Something has to insulate the winding from the iron in each slot of a motor's stator. There are 12 slots to a motor, so 120,000 a year.

The slot lies between two teeth 30° apart, each 8 mm wide with parallel sides. Measured along a tooth from the motor's axis, it runs from 35.2 to 48.2, with corners of radius 0.5. It is open to the bore through a mouth 3.2 wide, and a winding needle of 2.4 must still pass there. The stack is 70 long. At each end lies an insulating plate 1.8 thick with the same slot in it.

The wire is 1.18 over its enamel and is pulled tight against the walls. The winding runs from a 560 V link and may reach 155 °C. It is soaked in resin afterwards. Copper space is scarce.

The section is the same from end to end, so I extrude a channel and cut it to length. PPSU stays stiff above 155 °C, which rules out most cheaper plastics.

The wall is 0.5 mm and follows the slot's sides and bottom. Its outer corners have a radius of 1, so they clear the 0.5 in the iron. Two lips turn in behind the tooth tips, 3.7 mm from each tooth's side. They cover the iron beside the mouth and leave 3.3 mm open between them, so the needle passes.

The length is 74 mm: 2 past the stack at each end. That carries it right through the 1.8 mm end plates, so no wire sees bare iron at the joint. The tight coils hold it in place and the resin fixes it.

CAD program (FreeCAD, mm):

```python
"""Slot liner."""

import math
import FreeCAD as App
import Part
from FreeCAD import Vector

SLOTS, SHEET, SHEETS = 12, 0.35, 200
STACK = SHEET * SHEETS
TOOTH_W = 8
SLOT_FROM, SLOT_TO = 35.2, 48.2  # along the tooth, from the axis
LINER_T, LINER_OUT, LINER_LIP = 0.5, 2, 3.7


def turned(point, degrees):
    c, s = math.cos(math.radians(degrees)), math.sin(math.radians(degrees))
    return (point[0] * c - point[1] * s, point[0] * s + point[1] * c, *point[2:])


def outline(points):
    """A polygon on the XY plane; a third number rounds that corner."""
    corners = [Vector(p[0], p[1], 0) for p in points]
    ends, arcs = [], []
    for i, p in enumerate(points):
        corner = corners[i]
        if len(p) == 3:
            before = (corners[i - 1] - corner).normalize()
            after = (corners[(i + 1) % len(corners)] - corner).normalize()
            half = before.getAngle(after) / 2
            reach = p[2] / math.tan(half)
            start, end = corner + before * reach, corner + after * reach
            middle = corner + (before + after).normalize() * (p[2] / math.sin(half) - p[2])
            ends.append((start, end))
            arcs.append([Part.Arc(start, middle, end).toShape()])
        else:
            ends.append((corner, corner))
            arcs.append([])
    edges = []
    for i, arc in enumerate(arcs):
        edges.append(Part.LineSegment(ends[i - 1][1], ends[i][0]).toShape())
        edges += arc
    return Part.Face(Part.Wire(edges))


def on_slot(along, across):
    """From the frame of a tooth to that of the slot beside it."""
    return turned((along, -across), 180 / SLOTS)


def liner_corners(inset):
    """The corners of the liner's outer face (inset 0) or inner face, from lip to lip."""
    near, far, flank, radius = SLOT_FROM + inset, SLOT_TO - inset, TOOTH_W / 2 + inset, 2 * LINER_T - inset
    side = [on_slot(near, TOOTH_W / 2 + LINER_LIP), (*on_slot(near, flank), radius), (*on_slot(far, flank), radius)]
    return side + [(far / math.cos(math.pi / SLOTS), 0, radius)] + [(p[0], -p[1], *p[2:]) for p in side[::-1]]


def liner_profile():
    return outline(liner_corners(0) + liner_corners(LINER_T)[::-1])


half_length = STACK / 2 + LINER_OUT
liner = liner_profile().translated(Vector(0, 0, -half_length)).extrude(Vector(0, 0, 2 * half_length))

result = liner
Part.show(result)
```
